Each end of an exercise bike's crank axle needs a housing that ties its ball bearing to the frame. The bearing is a 6004, 20 x 42 x 12. The frame offers the flat face of a 25 mm square tube, 36 mm from the crank axis and parallel to it. Two M8 bolts pass through the tube, 37 mm to each side of the axis.

Measured from the machine's middle plane, the tube spans 30 to 55 mm and the bearing 35.5 to 47.5 mm. Turning parts end at 33 mm and the crank's hub starts at 56 mm. A circlip on the axle lies against the bearing's inboard side.

A hard push on the pedal loads the bearing with about 1,400 N in any radial direction. The bearing goes into the housing first; then both are pressed onto the axle by the inner ring. We need 20,000 a year, for dry rooms.

At 20,000 a year a die casting in A380 aluminium pays, with only the bearing seat machined. A slide in the die forms the foot's flat face, which has no draft, and the bolt holes, which run across the die's draw. The seat is bored to 41.99 mm from the inboard side, 13 mm deep, up to a 3 mm lip. The lip's 35 mm opening lets a press tool reach the inner ring from outside.

The body is 51 mm across, which leaves 4.5 mm round the bearing. A pocket between seat and foot keeps the walls even, so that the casting cools without a thick lump.

The foot is 96 mm long, 16 mm wide and 6 mm thick. The worst load pulls obliquely off the tube and puts about 1,400 x 0.7 = 980 N on one bolt. Over the 11.5 mm from bolt to body that bends the foot with 117 MPa. A sharp inside corner between foot and body, just where this stress pulls, would roughly double it to 234 MPa, while A380 yields at about 160 MPa, so the foot could crack there. Both corners therefore have a 3 mm radius; it brings the peak down to about 135 MPa and clears the bolt heads. The bolt holes are 9 mm, so the axle itself can set the two housings in line before the bolts are tightened.

CAD program (CadQuery, mm):

```python
"""Bearing housing. z runs outward along the crank axis from the inboard face, 34.5 mm from the machine's middle plane; x runs toward the square tube."""

import cadquery as cq

HOUSING_H, HOUSING_W, HOUSING_FOOT, HOUSING_BOLT = 36, 16, 6, 37
FOOT_ROOT_R = 3  # in the corners between foot and body, where the bolts' pull bends the foot
SIDES = (-1, 1)


def outline(corners, z=0):
    """The closed outline through corners (x, y, radius) at height z."""
    points = [(x, y) for x, y, r in corners]
    sketch = cq.Sketch().polygon(points + points[:1])
    for x, y, r in corners:
        if r:
            sketch = sketch.reset().vertices(cq.selectors.NearestToPointSelector((x, y, 0))).fillet(r)
    return sketch.reset().moved(cq.Location(cq.Vector(0, 0, z)))


def drafted(lower, upper):
    """A moulded body between two outlines."""
    return cq.Workplane("XY").placeSketch(lower, upper).loft(ruled=True)


def housing_outline(inset, foot_inset, z):
    """Body and foot in one outline, with a radius in the corners between them."""
    x0, y0, r0 = -25.5 + inset, 25.5 - inset, 25 - inset
    x1, y1, r1 = HOUSING_H - HOUSING_FOOT + foot_inset, HOUSING_BOLT + 11 - foot_inset, 2 - foot_inset
    half = [(x0, y0, r0), (x1, y0, FOOT_ROOT_R), (x1, y1, r1), (HOUSING_H, y1, 0)]
    return outline([(x, -y, r) for x, y, r in half] + half[::-1], z)


def housing_body():
    # the foot stands on the square tube, at x = HOUSING_H
    body = drafted(housing_outline(0, -0.1, 0), housing_outline(0.4, 0.1, HOUSING_W))

    # pocket between the bearing and the foot, with 0.45 draft per side
    pocket = drafted(
        outline(
            [(13, 21.8, 1), (23, 11, 15), (25.5, 0, 25), (23, -11, 15), (13, -21.8, 1), (30.5, -21.8, 1.5), (30.5, 21.8, 1.5)],
            -1,
        ),
        outline(
            [
                (14.0299, 21.35, 0.55),
                (23.4121, 11.2173, 15.45),
                (25.9615, 0, 25.45),
                (23.4121, -11.2173, 15.45),
                (14.0299, -21.35, 0.55),
                (30.05, -21.35, 1.05),
                (30.05, 21.35, 1.05),
            ],
            HOUSING_W - 3,
        ),
    )

    bore = (
        cq.Workplane("XZ")
        .polyline([(0, 12), (35 / 2, 12), (34.6 / 2, HOUSING_W + 1), (0, HOUSING_W + 1)])
        .close()
        .revolve(360, (0, 0, 0), (0, 1, 0))
    )
    bolts = (
        cq.Workplane("YZ", origin=(HOUSING_H, 0, HOUSING_W / 2))
        .pushPoints([(s * HOUSING_BOLT, 0) for s in SIDES])
        .circle(9 / 2)
        .extrude(-(HOUSING_FOOT + 1))
    )
    return body.cut(pocket).cut(bore).cut(bolts)


seat = cq.Workplane("XY").circle(20.995).extrude(13)  # seat for a 6004

result = housing_body().cut(seat)
```
